Two of these plates, one on each side of a pair of track wheels, form a rocking arm that shares a bump between both wheels. From the pivot's centre, the wheel axles lie 91 mm to either side and 48 mm lower, with M10 threads in their ends, and a bearing sleeve with a 30 mm end passes through at the pivot. The frame's flat underside is 49 mm above the pivot and must stop the arm at 4.5 degrees each way, across the frame there are 14 mm between the axle's end and the side plate, and one arm carries up to 3.7 kN in mud; the carriers built in a year take 160 plates.

Each plate takes half the arm's load, so 0.93 kN comes from each wheel. S235 of 4 mm, laser cut and powder coated, is enough. The weakest section runs through a window, 55 mm from the wheel: 51 N m on the 39 mm of plate below the window is 50 MPa.

The plate is symmetrical, so one part serves both sides of every arm. The pivot hole is 30.3 mm for the sleeve, and the wheel holes are 10.5 mm.

No separate stop is needed. The upper edge is 120 mm wide with 3 mm corners, and its height of 44.7 mm is chosen so that one corner meets the frame just as the arm reaches 4.5 degrees. Level, it clears the frame by 4.3 mm. The lower edge arches up between the wheels. Two 28 mm windows lie above and beside the pivot.

The model, in build123d:

```python
"""Bogie plate."""

from math import cos, radians, sin, tan
from build123d import *

BAND_IN, BAND_OUT, LUG_H = 7, 8, 17  # rubber inside and outside the cords; tread
WHEEL_R = 60
ROAD_Z = LUG_H + BAND_OUT + BAND_IN + WHEEL_R
ROAD_PITCH = 182
BOGIE_Z, BOGIE_T, BOGIE_SWING, BOGIE_EAR = 140, 4, 4.5, 60
BOGIE_WINDOW, BOGIE_WINDOW_AT = 28, (36, 24)
SLEEVE_END_D = 30
DECK_Z = 192
DECK_T = 3
CLEARANCE = {3: 3.4, 4: 4.5, 5: 5.5, 6: 6.6, 8: 9, 10: 10.5, 12: 13}


def rounded_edges(points, closed):
    """Lines through points (x, y) or (x, y, radius), with an arc in each corner that has a radius."""
    corners, stations = [Vector(*p[:2]) for p in points], []
    for k, corner in enumerate(corners):
        if len(points[k]) < 3 or not points[k][2]:
            stations.append([corner])
            continue
        back, on = (corners[k - 1] - corner).normalized(), (corners[(k + 1) % len(corners)] - corner).normalized()
        half, radius = radians(back.get_angle(on)) / 2, points[k][2]
        stations.append([corner + back * (radius / tan(half)), corner + (back + on).normalized() * (radius / sin(half) - radius), corner + on * (radius / tan(half))])
    edges = []
    for k, station in enumerate(stations):
        if len(station) == 3:
            edges.append(Edge.make_three_point_arc(*station))
        following = stations[(k + 1) % len(stations)][0]
        if (closed or k + 1 < len(stations)) and (following - station[-1]).length > 1e-6:
            edges.append(Edge.make_line(station[-1], following))
    return edges


def outline(points):
    face = Face(Wire(rounded_edges(points, True)))
    return face if face.normal_at().Z > 0 else -face


def holes(points, d):
    """Round holes in the sketch in hand."""
    return [Pos(*p) * Face(Wire.make_circle(d / 2)) for p in points]


corner, drop, reach, swing = 3, ROAD_Z - BOGIE_Z, ROAD_PITCH / 2, radians(BOGIE_SWING)
ear = corner + (DECK_Z - DECK_T - BOGIE_Z - corner - (BOGIE_EAR - corner) * sin(swing)) / cos(swing)  # the ears stop against the deck
half = [(BOGIE_EAR, ear, corner), (BOGIE_EAR, -2, 20), (reach + 18, drop + 14, 15), (reach + 18, drop - 18, 16), (reach - 14, drop - 18, 15), (40, -28, 25)]
with BuildPart() as piece:
    with BuildSketch(Plane.YZ):
        add(outline(half + [(-y, z, r) for y, z, r in half[::-1]]))
        Circle(SLEEVE_END_D / 2 + 0.15, mode=Mode.SUBTRACT)
        add(holes([(-reach, drop), (reach, drop)], CLEARANCE[10]) + holes([(-BOGIE_WINDOW_AT[0], BOGIE_WINDOW_AT[1]), BOGIE_WINDOW_AT], BOGIE_WINDOW), mode=Mode.SUBTRACT)
    extrude(amount=BOGIE_T / 2, both=True)

result = piece.part
```
